Two arms raise the camera of a pipe crawler, and this shaft turns them through 50 degrees. All distances are from its middle. A crank with a 17 mm bore and a 5 mm keyway fills the space to 18.7 mm on both sides. Ball bearings, 17 x 26 x 5, have their inner faces at 25 mm. Lip seals for a 16 mm track lie from 34 to 38 mm, with a 16.1 mm bore just inboard of them for an O-ring. The arms, of 6061-T6 aluminium, bored 16 mm with 4 mm keyways and slit so that an M4 screw clamps each on the shaft, sit from 41 to 51 mm. With the arms level, all three keyways face forward. Bearings, then seals, are fitted from the ends after the crank. The crank delivers up to 24 N m, which one arm may have to take alone, and a knock puts 1.2 kN on each arm. Sewage reaches the ends. 150 a year are needed.

Tempered 420 stainless resists the sewage at the ends and yields at 600 MPa, so the shaft can be turned from bar as sold.

The diameter steps down from 17 to 16 mm just outside each bearing seat. The bearings then slide clear over the seal tracks and O-ring grooves and grip only at home. Cones of about 30 degrees at the ends open the seal lips. Tape over the arms' keyseats keeps their edges off the lips and O-rings as these pass.

A 19.8 mm collar on one side, from 18.7 to 25 mm, locates both crank and bearing; the other side is left plain so that the crank can pass, and takes a loose spacer.

The weakest section is the O-ring groove, 13.5 mm at its root. There 24 N m gives 50 MPa of shear, and 1.2 kN on an arm bends it to about 70 MPa. The three keyseats lie in one line and are milled in one set-up. An M5 thread in each end retains the arm outward; its clamp holds it against a push inward, as the shaft has no shoulder there. The clamp must also take at least 8 of the 24 N m: the key alone, with 4 mm of straight flank standing 1.75 mm into the arm, would press the aluminium at about 400 MPa, and that yields at 276.

CAD program (FreeCAD, mm):

```python
"""Lift shaft. Steps down outside each bearing seat, so that the bearings pass clear over the seals' tracks and the O-rings' grooves."""

import FreeCAD as App
import Part
from FreeCAD import Vector

X = Vector(1, 0, 0)
Z = Vector(0, 0, 1)
SIDES = (-1, 1)  # right, left
PITCH = {1.6: 0.35, 2: 0.4, 2.5: 0.45, 3: 0.5, 4: 0.7, 5: 0.8, 6: 1, 8: 1.25}
BEARING = {6002: (15, 32, 9), 6001: (12, 28, 8), 6802: (15, 24, 5), 6803: (17, 26, 5), 6903: (17, 30, 7), 694: (4, 11, 4), 7901: (12, 24, 6), 708: (8, 22, 7)}
KEY_DEPTH = {2: 1.2, 3: 1.8, 4: 2.5, 5: 3}  # DIN 6885: depth of the keyseat for each width
GROOVE = {1.5: (2, 1.15), 2: (2.6, 1.5)}  # O-ring cord: groove width and depth
TURNING = 1.25  # depth of the groove where a 1.5 cord turns in a bore with 0.1 of play: 13% squeeze
SHAFT_D = 17
LIFT_BEARING = 25
SHAFT_RING = 32.4
LIFT_KEY = (5, 28, 0)
ARM_KEY = (4, 8, 46)
ARM_SEAT = 16
SHAFT_NOSE = (14, 1.8)
CRANK_Y = 18.7
ARM_Y = 41
ARM_T = 10


def bore(mouth, way, *steps):
    """Stepped hole: each step is (diameter, depth from the mouth)."""
    return [Part.makeCylinder(d / 2, depth, mouth, way) for d, depth in steps]


def tap(mouth, way, m, screw):
    """Blind tapped hole for a screw that goes in by `screw`: the thread runs on 1.6 pitches, the core as much again."""
    return bore(mouth, way, (m, screw + 1.6 * PITCH[m]), (m - PITCH[m], screw + 3.2 * PITCH[m]))


def turn(*corners):
    """Revolves a section about z. A corner is (diameter, z)."""
    outline = [Vector(d / 2, 0, z) for d, z in corners]
    section = Part.Face(Part.makePolygon(outline + outline[:1]))
    return section.revolve(Vector(0, 0, 0), Z, 360)


def ring_groove(d, middle, depth=GROOVE[1.5][1]):
    """Corners of the groove for a 1.5 cord in a spigot of diameter d, in the order of rising z."""
    width, root = GROOVE[1.5][0], round(d) - 2 * depth
    return (d, middle - width / 2), (root, middle - width / 2), (root, middle + width / 2), (d, middle + width / 2)


def key_floor(d, width):
    """DIN 6885: radius of the keyseat's floor in a shaft of diameter d."""
    return d / 2 - KEY_DEPTH[width]


def keyseat(d, width, length, middle):
    x, r = key_floor(d, width), width / 2
    low, high = middle - length / 2, middle + length / 2
    a, b = Vector(x, -r, low + r), Vector(x, r, low + r)
    c, e = Vector(x, r, high - r), Vector(x, -r, high - r)
    seat = Part.Wire([
        Part.Arc(a, Vector(x, 0, low), b).toShape(),
        Part.LineSegment(b, c).toShape(),
        Part.Arc(c, Vector(x, 0, high), e).toShape(),
        Part.LineSegment(e, a).toShape(),
    ])
    return Part.Face(seat).extrude(X * width)


end, step, (nose, cone) = ARM_Y + ARM_T, LIFT_BEARING + BEARING[6803][2], SHAFT_NOSE
outer_end = [(SHAFT_D, step), (ARM_SEAT, step + cone / 2), *ring_groove(ARM_SEAT, SHAFT_RING, TURNING), (ARM_SEAT, end - cone), (nose, end), (0, end)]
shaft = turn(*[(d, -z) for d, z in reversed(outer_end)], (SHAFT_D, CRANK_Y), (19.8, CRANK_Y), (19.8, LIFT_BEARING), (SHAFT_D, LIFT_BEARING), *outer_end)
shaft = shaft.cut(keyseat(SHAFT_D, *LIFT_KEY))
for s in SIDES:
    shaft = shaft.cut(keyseat(ARM_SEAT, *ARM_KEY[:2], s * ARM_KEY[2]))
    for hole in tap(Vector(0, 0, s * end), Z * -s, 5, 8.5):
        shaft = shaft.cut(hole)

result = shaft
Part.show(result)
```
